Two jaws of an underwater grabber are each pulled shut by a pair of links. We need the pin that joins one jaw's lever to its links.

The lever is 4 mm thick with a hole reamed to 3.03 mm, which hard anodising narrows to 3.00 mm. A link 2 mm thick lies on each side of it, with 3.1 mm holes. The jaw turns through 45 degrees. At worst the links pull with 250 N: half of 500 N, of which the drive gives 400 and the water at depth 100.

Users change jaws on the quay, so the pin must come out from one side with simple tools. A window gives access. From the jaw's mid-plane there are 9 mm of room each way, and the other jaw's pin comes within 10 mm, centre to centre. Sand and salt water reach everything. Count on 800 a year.

A headed pin with an E-clip comes out from one side with nothing more than a screwdriver, so I turn it from stainless 316 bar.

The shank is 2.95 mm, a free fit in the lever's anodised 3.00 mm hole. Lever and links are 8 mm thick together; I leave 8.2 between head and clip groove so that they turn without pinching. The groove is 0.7 wide on a 2.3 mm root, for a standard clip, and the pin ends 1.3 mm behind it.

The pull shears two sections: 250 / (2 × 6.8) = 18 MPa. Bending between the links is worse: 250 N mm on 2.5 mm³ gives about 100 MPa, half of what the steel yields at.

The head is 5.5 mm across and 1.2 thick. Head and 6 mm clip both pass the other jaw's pin with about 4 mm to spare, and the whole pin, 11.4 mm long, stays within the 9 mm each way.

The model, in CadQuery:

```python
"""Lever pin."""

import cadquery as cq

LINK_T = 2
TONGUE_T = 4
PIVOT_PLAY = 0.05
LEVER_PIN_D = 3
LEVER_PIN_HEAD = (5.5, 1.2)


def groove(d, root, start, end):
    return cq.Workplane("XY", origin=(0, 0, start)).circle(d).circle(root / 2).extrude(end - start)


LEVER_GRIP = TONGUE_T + 2 * LINK_T + 0.2


def clipped_pin(size, head, high, grip, root):
    """An E-clip holds it, so that the jaws can be changed from outside; z = 0 is under the head."""
    d = size - PIVOT_PLAY
    shank = cq.Workplane("XY").circle(d / 2).extrude(grip + 2).faces(">Z").edges().chamfer(0.3)
    pin_head = cq.Workplane("XY").circle(head / 2).extrude(-high).faces("<Z").edges().chamfer(0.4)
    return shank.cut(groove(d, root, grip, grip + 0.7)).union(pin_head)


result = clipped_pin(LEVER_PIN_D, *LEVER_PIN_HEAD, LEVER_GRIP, 2.3)
```
